A small humanoid rolls over backward on this cover, which also houses its battery. Datum: shoulder axis on the centre line; y up, z backward, in mm.

- It meets the chest cover at z = 0: rim 48 wide, top at y 10.5, upper corners 11 in radius, walls 1.8 at the sides and 1.2 on top. The rims must stay in line under knocks.
- The frame's rear face is at z 9.6, with M1.6 threads at (0, 3.6) and (0, −34).
- Battery: 36 wide, 30 high, centred on y −15.2, rear face at z 22.4. It needs 1.5 of foam behind it and must not shift sideways.
- Leave open: the shoulders, y −14.9 to 5.7, to z 5.3; the neck, 14.5 wide, to z 7.2; a 3.1 lamp at x −12.5 in the top; the hips, sideways below y −26, to z 13.6.

2,000 a year.

Every opening in the sides reaches the seam or the back, so a plain two-part mould can make this cover, with the core forming the notches. ABS takes the knocks. Walls are 1.2 mm, with 1.8 mm at the sides, which stand free beside the hips.

Battery, foam and wall add up to a depth of 25.1 mm. The back's edges are rounded to 5 mm for the roll. Ribs beside the battery, 18.2 mm from the middle, keep it from shifting.

Four lugs, two at the sides and two at the top, rise 1.8 mm past the seam inside the chest's rim with 0.2 mm of play. They keep the covers from shifting sideways and the chest's rim from being knocked in. They can't hold this rim out, and between the openings its side is 11 mm wide and stands free for up to 13.6 mm. With ribs only as deep as the lugs, 10 N on its edge would bend it about 0.4 mm in past the chest's. I therefore make the side lugs' ribs, at y −21, 3.8 mm deep from the seam to the back, which raises the side's second moment of area from 9 to 35 mm⁴. Taken as fixed behind the openings, with ABS at 2,200 MPa, the edge then moves 10 × 13.6³ / (3 × 2,200 × 35) ≈ 0.1 mm. That is less than the lugs' play, so the rims stay in line at 10 N.

Under a harder knock they don't: from about 18 N this rim bends in by more than 0.2 mm, and nothing stops it, because the chest cover has no lugs inside it. For such knocks I ask that cover's designer for a lug of the same size on each side, at y −23, that reaches 1.8 mm inside this rim with 0.2 mm of play. The hip servo's lead must then pass half a millimetre further in.

Two screws hold the cover, in wells whose 1 mm floors rest on the frame. The top slopes from y 10.5 at the rim to 4.5 at the back, so a round well at y 3.6 would break through it. I leave that well open toward the head as a slot.

The part in CadQuery (millimetres):

```python
"""Back cover. Cradles the battery; its lugs set the chest's rim on its own"""

import math
import cadquery as cq

CLEAR = 1.8
TAIL = 13
CASE_HALF = 4.5
CASE_TOP = 8
HORN_D = 8.6
SHOULDER_X = 27
WALL, DRAFT, BOSS_DRAFT = 1.2, 3, 0.7
WELL_D = 3.7
WELL_WALL = 1
WELL_FLOOR = 1
RIB_T = 1
FRAME = 1.6  # thickness of the frame's rear plate
PLATE_Z = CASE_TOP + FRAME
WING_SWAY = 1.4  # room above each shoulder servo, whose springy mount gives under a knock
BACK_SCREWS = [(0, 3.6), (0, -34)]
PACK_W = 36
PACK_T = 10.8
FOAM_FITTED = 1.5
SHIELD_T = 0.5
PACK_Z = -(PLATE_Z + SHIELD_T + FOAM_FITTED + PACK_T / 2)
BACK_DEPTH = PACK_T / 2 + FOAM_FITTED + WALL - PACK_Z
SEAM, EDGE_R, TORSO_TOP = 0.1, 5, 10.5  # under a knock the rims bear on each other
SIDE_WALL = 1.8  # the sides stand free beside the hips and take the knocks
BACK = (BACK_DEPTH, (48, -40.5, TORSO_TOP, 11), (46.8, -39, 4.5, 9.5))
HIP_ARCH_Y = -26
BACK_ARCH_H = 13.6
SIDE_LUG_Y, TOP_LUG_X, LUG_W, LUG_H, LUG_PLAY = -21, 9.2, 1.2, 1.8, 0.2  # four lugs of the back stand inside the chest's rim
SIDE_REACH, TOP_REACH = 2.4, 0.03  # how far the lugs' ribs stand in past them; the side ones stiffen this rim and cradle the battery
CRADLE_Y, CRADLE_Z = -8, 13  # a second rib on each side of the battery
PORT_X, PORT_D = 12.5, 3.1  # the lamp, on the left of the neck
NECK_HALF, NECK_DEEP = 7, 6.8


def cover_skin(form, inset=0.0):
    """A torso cover as one solid, from the seam to its face. With inset: the room inside."""
    depth, rim, face = form
    sections = []
    for z in (-1 if inset else SEAM / 2, depth - inset):
        width, low, high, radius = (a + (b - a) * z / depth for a, b in zip(rim, face))
        section = (
            cq.Sketch()
            .rect(width - 2 * inset * SIDE_WALL / WALL, high - low - 2 * inset)
            .vertices()
            .fillet(radius - inset)
        )
        sections.append(section.moved(cq.Location(cq.Vector(0, (low + high) / 2, z))))
    return (
        cq.Workplane("XY")
        .placeSketch(*sections)
        .loft(ruled=True)
        .faces(">Z")
        .edges()
        .fillet(EDGE_R - inset)
    )


def post(at, start, end, d):
    """A drafted boss or core pin along z: d across at start, wider toward end."""
    length = end - start
    top_r = d / 2 + length * math.tan(math.radians(BOSS_DRAFT))
    return cq.Workplane(obj=cq.Solid.makeCone(d / 2, top_r, length, cq.Vector(*at, start)))


def pin(at, start, end, d):
    """A straight hole or peg along z."""
    return cq.Workplane("XY", origin=(*at, start)).circle(d / 2).extrude(end - start)


def rib(at, size, start, end):
    """A drafted block along z: size across at start, wider toward end."""
    length = end - start
    growth = 2 * length * math.tan(math.radians(BOSS_DRAFT))
    return (
        cq.Workplane("XY", origin=(*at, start))
        .rect(*size)
        .workplane(offset=length)
        .rect(size[0] + growth, size[1] + growth)
        .loft(ruled=True)
    )


def arch(plane, centre, width, height, radius, length):
    """A drafted notch in a rim: an outline on plane, open at the seam, drawn out along the plane's normal."""
    lean = math.tan(math.radians(DRAFT)) * (height + 2)
    points = [
        (centre - width / 2 - lean, -2),
        (centre + width / 2 + lean, -2),
        (centre + width / 2, height),
        (centre - width / 2, height),
    ]
    outline = cq.Sketch().polygon(points + points[:1]).vertices(">Y").fillet(radius)
    return plane.placeSketch(outline).extrude(length)


def rim_notches(side=1):
    """What both torso covers leave open: shoulder servos, neck and lamp. side: -1 in the back cover, which is turned over."""
    across = cq.Workplane("YZ", origin=(-SHOULDER_X, 0, 0))
    upward = cq.Workplane("XZ", origin=(0, TORSO_TOP + 1, 0))
    low, high = -TAIL - WING_SWAY - 0.5, HORN_D / 2 + WING_SWAY
    shoulders = arch(across, (low + high) / 2, high - low, CASE_HALF + 0.8, 1, 2 * SHOULDER_X)
    neck = arch(upward, 0, 2 * NECK_HALF + 0.5, NECK_DEEP + 0.4, 3, 5)
    lamp = (
        cq.Workplane("XZ", origin=(side * PORT_X, TORSO_TOP + 1, 0))
        .circle(PORT_D / 2)
        .extrude(4)
    )
    return [shoulders, neck, lamp]


def hip_arch(height):
    """Room for the hips to swing out sideways."""
    across = cq.Workplane("YZ", origin=(-SHOULDER_X, 0, 0))
    return arch(across, HIP_ARCH_Y - 12, 24, height, 4, 2 * SHOULDER_X)


def well(at, seat, top, grown=0.0, floor=WELL_FLOOR):
    """The room for a screw's head and driver, above a floor that rests at seat."""
    return post(at, seat + floor * (1 - grown / WELL_WALL), top, WELL_D + 2 * grown)


def screw_notch(grown=0.0):
    """The upper screw's well in the back cover, which is open toward the head."""
    x, y = BACK_SCREWS[0]
    d = WELL_D + 2 * grown
    return (
        cq.Workplane("XY", origin=(x, y + 4, PLATE_Z + WELL_FLOOR * (1 - grown / WELL_WALL)))
        .slot2D(8 + d, d, 90)
        .extrude(BACK[0], taper=-BOSS_DRAFT)
    )


def lug():
    """The tip of a rib on the back cover's wall, which lies at +x; it rises past the seam and has a ramp."""
    return (
        cq.Workplane("XZ")
        .polyline([
            (0, -LUG_H),
            (LUG_W - 0.4, -LUG_H),
            (LUG_W - 0.05, 0.7 - LUG_H),
            (LUG_W, SEAM / 2),
            (-0.03, SEAM / 2),
        ])
        .close()
        .extrude(RIB_T / 2, both=True)
    )


depth, lower = BACK[0], BACK_SCREWS[1]
side, top = (inside - LUG_PLAY - LUG_W for inside in (BACK[1][0] / 2 - SIDE_WALL, TORSO_TOP - WALL))
mid_wall = cover_skin(BACK, WALL / 2)  # ribs and wells end halfway into the wall

cover = cover_skin(BACK).cut(cover_skin(BACK, WALL))
for notch in [*rim_notches(-1), hip_arch(BACK_ARCH_H)]:
    cover = cover.cut(notch)

for s in (1, -1):
    for x, y, angle, reach in (
        (s * side, SIDE_LUG_Y, 90 - 90 * s, SIDE_REACH),
        (s * TOP_LUG_X, top, 90, TOP_REACH),
    ):
        lug_rib = (
            rib((LUG_W, 0), (2 * (LUG_W + reach), RIB_T), SEAM / 2, depth)
            .rotate((0, 0, 0), (0, 0, 1), angle)
            .translate((x, y, 0))
        )
        tip = lug().rotate((0, 0, 0), (0, 0, 1), angle).translate((x, y, 0))
        cover = cover.union(mid_wall.intersect(lug_rib)).union(tip)
    cradle = rib((s * (PACK_W / 2 + LUG_PLAY + 3), CRADLE_Y), (6, RIB_T), CRADLE_Z, depth)
    cover = cover.union(mid_wall.intersect(cradle))

cover = cover.union(mid_wall.intersect(screw_notch(WELL_WALL)))
cover = cover.union(mid_wall.intersect(well(lower, PLATE_Z, depth, WELL_WALL)))
cover = cover.cut(screw_notch()).cut(well(lower, PLATE_Z, depth + 1))
for at in BACK_SCREWS:
    cover = cover.cut(pin(at, 0, depth, CLEAR))

result = cover
```
